- 25,000 a year, for a glove that bends a patient's fingers by air.
- The part closes over the back and end of a fingertip, and carries the last bracket of the actuator.
- Measured from the last joint, the fingertip ends about 34 mm ahead. The digit is 20 mm wide.
- At rest the tip hangs 24 degrees down from the finger behind it. In use the joint moves from straight to 75 degrees on fingers, and from -17 to 86 on the thumb.
- Behind, it is sewn to a panel 23 mm wide and 15.3 mm high above the side edges, 8.5 mm behind the joint.
- Below, its straight side edges are sewn to a pocket of the same width that holds the finger's pad.
- A 1.2 mm cord that does not stretch binds the side edges and runs round the tip. It takes the actuator's thrust back to the hand.
- The bracket's foot is 13 mm wide and sits 18 to 30 mm ahead of the joint.

One cover has to suit a joint that works on both sides of its rest angle. If it were shaped straight, all of the bend would have to come from stretch. I shape it at the 24 degree rest angle, so a finger's cloth slackens by 24 degrees on opening and stretches for 51 on closing.

It is 1.5 mm stretch cloth, set over a fingertip form. Forming gives a closed, rounded end in one piece, with no seam of its own across the fingertip. The last 11 mm round off to the nose, which ends 36 mm ahead of the joint and leaves the finger its 34 mm.

The width stays 23 mm, to match the panel behind and the pocket below. The side edges are cut in one plane. The back therefore drops toward that plane ahead of the joint, from about 15 mm high to 8 mm at 24 mm ahead, and the pocket takes up the rest of the finger's depth.

The part in CadQuery (millimetres):

```python
"""Fingertip cover. The origin lies 6 mm under the last joint, in the plane of the side edges; -y runs to the fingertip and +z to the back."""

import math
import cadquery as cq

TIP_BEND = 24  # the last joint of each digit as it rests, vented
FINGER_W, FINGER_TOP = 23, 10  # a finger in its cloth: width, and its back above the joints
CLOTH_T, FULL, SKIRT = 1.5, 2.5, 3
SEAM_DROP, SEAM_TILT = 6, 5  # the side seam lies so far under the last joint, and rises toward the knuckle
TIP_END, TIP_NOSE, TIP_SEAM = -36, 11, 8.5  # from the last joint


def point(place, x=0, y=0, z=0):
    return cq.Vector((place * cq.Location((x, y, z))).toTuple()[0])


SEAM = cq.Location((0, 0, -SEAM_DROP), (1, 0, 0), SEAM_TILT)  # a digit's cloth, from its last joint


def between(rows, y):
    """The row at y, on curves that pass through the given rows and never overshoot them."""
    y = min(max(y, rows[0][0]), rows[-1][0])
    rates = [[(v - u) / (b[0] - a[0]) for u, v in zip(a, b)] for a, b in zip(rows, rows[1:])]
    slopes = [rates[0], *([2 * p * q / (p + q) if p * q > 0 else 0 for p, q in zip(a, b)] for a, b in zip(rates, rates[1:])), rates[-1]]
    k = min(sum(r[0] <= y for r in rows), len(rows) - 1) - 1
    h = rows[k + 1][0] - rows[k][0]
    t = (y - rows[k][0]) / h
    return [(1 + 2 * t) * (1 - t) ** 2 * a + t * (1 - t) ** 2 * h * p + t * t * (3 - 2 * t) * b + t * t * (t - 1) * h * q
            for a, b, p, q in zip(rows[k], rows[k + 1], slopes[k], slopes[k + 1])][1:]


def spaced(line, count):
    """So many points at even steps along a fine line of points."""
    run = [0]
    for a, b in zip(line, line[1:]):
        run.append(run[-1] + math.dist(a, b))
    steps = [run[-1] * k / (count - 1) for k in range(1, count - 1)]
    spots = [(sum(r <= s for r in run) - 1, s) for s in steps]
    return [line[0], *(tuple(u + (v - u) * (s - run[i]) / (run[i + 1] - run[i]) for u, v in zip(line[i], line[i + 1])) for i, s in spots), line[-1]]


def vault(x0, ridge, x1, high, full=FULL):
    """A cross-section from x1 over the ridge to x0, with a skirt below the seam. Fullness 2 is an ellipse."""
    turns = [k * math.pi / 120 for k in range(61)]
    right = [(ridge + (x1 - ridge) * math.cos(t) ** (2 / full), high * math.sin(t) ** (2 / full)) for t in turns[:-1]]
    left = [(ridge + (x0 - ridge) * abs(math.cos(t)) ** (2 / FULL), high * math.sin(t) ** (2 / FULL)) for t in turns[::-1]]
    return [(x1, -SKIRT), *right, *left, (x0, -SKIRT)]


def arch(y, points):
    curve = cq.Edge.makeSpline([cq.Vector(x, y, z) for x, z in points], parameters=list(range(len(points))))
    return cq.Wire.assembleEdges([curve, cq.Edge.makeLine(curve.endPoint(), curve.startPoint())])


def hand_form(rows, inset=0, nose=0, past=4, blunt=0.015):
    """A smooth solid along y through the rows, less inset all round. It runs past its open ends; nose rounds off the first."""
    first = rows[0][0] + (inset + blunt * nose if nose else -past - inset)
    last = rows[-1][0] + past + inset
    fine = []
    for k in range(301):
        y = first + (last - first) * (k / 300) ** 1.5
        x0, ridge, x1, high, full = between(rows, y)
        lean = [inset * min(math.hypot(1, b - a), 2.5) for a, b in zip(between(rows, y - 0.5), between(rows, y + 0.5))]
        s = max(rows[0][0] + nose - y, 0) / (nose - inset) if nose else 0
        middle, half = (x0 + lean[0] + x1 - lean[2]) / 2, (x1 - lean[2] - x0 - lean[0]) / 2 * math.sqrt(1 - s * s)
        fine.append((y, middle - half, ridge + (middle - ridge) * s * s, middle + half, (high - lean[3]) * math.sqrt(1 - s ** 3), full))
    count = min(max(round((last - first) / 3.5), 8), 30)
    return cq.Solid.makeLoft([arch(y, spaced(vault(*row), 15)) for y, *row in spaced(fine, count)])


def crown(y):
    """Height of a finger's back over the side seam, at y from the last joint."""
    corner = point(SEAM.inverse, 0, -FINGER_TOP * math.tan(math.radians(TIP_BEND / 2)), FINGER_TOP)
    return corner.z - (y - corner.y) * math.tan(math.radians(SEAM_TILT if y > corner.y else SEAM_TILT - TIP_BEND))


def finger_rows(*ys):
    return tuple((y, -FINGER_W / 2, 0, FINGER_W / 2, crown(y), FULL) for y in ys)


def tip_form(inset=0):
    return hand_form(finger_rows(TIP_END, -24, -14, -6, 5, 9, TIP_SEAM + 4), inset, TIP_NOSE)


outer = tip_form()
inner = tip_form(CLOTH_T)
y0 = TIP_END - 1
y1 = TIP_SEAM
sides = (-150, 150)

bounds = cq.Workplane("XY", origin=(sides[0], y0, 0)).box(sides[1] - sides[0], y1 - y0, 60, centered=False)

result = cq.Workplane(obj=outer).intersect(bounds).cut(cq.Workplane(obj=inner))
```
